Design the terminal that holds the normally open contact of a 12 V relay and leads 40 A out to the harness. Its blade, 6.3 x 0.8 mm to ISO 8092, stands out 11 mm below the base's outer face, z = 0. In the base it meets a slot 8.1 x 0.9 mm, a seat at z = 2.4 that is 10.6 mm wide, and pocket floors outside at z = 1. The bought contact has a 1.5 mm shank and a 0.7 mm high head, whose face must look down at z = 8.3, 3.8 mm from the blade's mid-plane. The magnet core begins 6.4 mm from that plane, above z = 9.4, and needs 0.4 mm of air. The moving contact presses up with 1.4 N; the contact's height has to be adjustable after assembly. Socket forces are 60 N either way, and the press tools can't coin. Yearly need: 1,000,000.

A bent strip does the whole job: C260 brass, 0.8 mm thick, from a progressive die. The upright turns over with a 1 mm inside radius into an arm whose underside is at z = 9.0, so the 0.7 mm contact head puts its face at 8.3.

The arm is 10.5 mm wide. Under 1.4 N it gives only about 0.003 mm, yet a tool can still bend it to set the contact. It ends 5.8 mm from the blade's mid-plane, which leaves 0.6 mm to the core. The 1.6 mm rivet hole starts two strip thicknesses from the bend, so that bending doesn't distort it.

Shoulders 1.25 mm wide rest on the seat and take the pull. The root is wider than the blade; after fitting, its lower corners are split off and spread as two ears. These reach 0.65 mm past the slot on each side, and take 60 N of push at 58 MPa on the plastic. Staking also forms the tip's lead-in.

CAD program (CadQuery, mm):

```python
"""Terminal 87."""

import cadquery as cq

BLADE_W, BLADE_T, BLADE_L = 6.3, 0.8, 11
TIP, TIP_COIN, DETENT_D, DETENT_Z = 1, 0.2, 1.7, -7
Y_87 = -10
ROOT_W = 8  # the wide root, whose lower corners are split off as ears
POCKET_DEPTH = 1
BEND_R, EDGE_R, SHOULDER, SEAT_Z, ARM_END = 1, 0.4, 1.25, 2.4, 2
CONTACT_Y = -6.2
CONTACT_H = 0.7
RIVET_HOLE_D = 1.6
GAP = 0.4
NC_ARM_Z = 4.4
EYE_T = 0.4
LEAF_T = 0.2
NC_FACE = NC_ARM_Z + BLADE_T + CONTACT_H
NO_ARM_Z = NC_FACE + 3 * CONTACT_H + EYE_T + LEAF_T + GAP
ARM_W = ROOT_W + 2 * SHOULDER
BLADE = [(BLADE_W / 2 - TIP, -BLADE_L), (BLADE_W / 2, TIP - BLADE_L)]
EAR = [(BLADE_W / 2, 0.6), (3.9, -0.2), (4.7, 0.1), (4.7, POCKET_DEPTH)]
SEAT = [(ROOT_W / 2, POCKET_DEPTH), (ROOT_W / 2, SEAT_Z), (ARM_W / 2, SEAT_Z)]


def mirrored(half):
    return [(-x, y) for x, y in reversed(half)]


arm_z = NO_ARM_Z
reach = CONTACT_Y - Y_87
bend_z, arm_y = arm_z - BEND_R, -BLADE_T / 2 - BEND_R

# Upright: blade, ears and shoulders
right = BLADE + EAR + SEAT + [(ARM_W / 2, bend_z)]
upright = (
    cq.Workplane("XZ")
    .polyline(right + mirrored(right))
    .close()
    .extrude(BLADE_T / 2, both=True)
    .edges("|Y")
    .filter(lambda e: e.Center().z < TIP - BLADE_L + 0.1 or abs(e.Center().z - SEAT_Z) < 0.01)
    .fillet(EDGE_R)
)

# Bend toward -y
bend = (
    cq.Workplane("XY", origin=(0, arm_y, bend_z))
    .moveTo(0, BEND_R + BLADE_T / 2)
    .rect(ARM_W, BLADE_T)
    .revolve(90, (0, 0, 0), (1, 0, 0))
)

# Arm with its rivet hole
arm = (
    cq.Workplane("XY", origin=(0, -reach - ARM_END, arm_z))
    .box(ARM_W, arm_y + reach + ARM_END, BLADE_T, centered=(True, False, False))
    .edges("|Z")
    .edges("<Y")
    .fillet(BEND_R)
    .faces(">Z")
    .workplane(origin=(0, -reach, 0))
    .hole(RIVET_HOLE_D)
)

# The blade's detent hole and its lead-in
detent = cq.Workplane("XZ").center(0, DETENT_Z).circle(DETENT_D / 2).extrude(BLADE_T, both=True)
lead_in = (
    cq.Workplane("YZ")
    .polyline([
        (BLADE_T / 2 - TIP_COIN, -BLADE_L),
        (BLADE_T / 2, -BLADE_L),
        (BLADE_T / 2, TIP - BLADE_L),
    ])
    .close()
    .extrude(BLADE_W / 2, both=True)
)

result = (
    upright.union(bend)
    .union(arm)
    .cut(detent)
    .cut(lead_in)
    .cut(lead_in.mirror("XZ"))
)
```
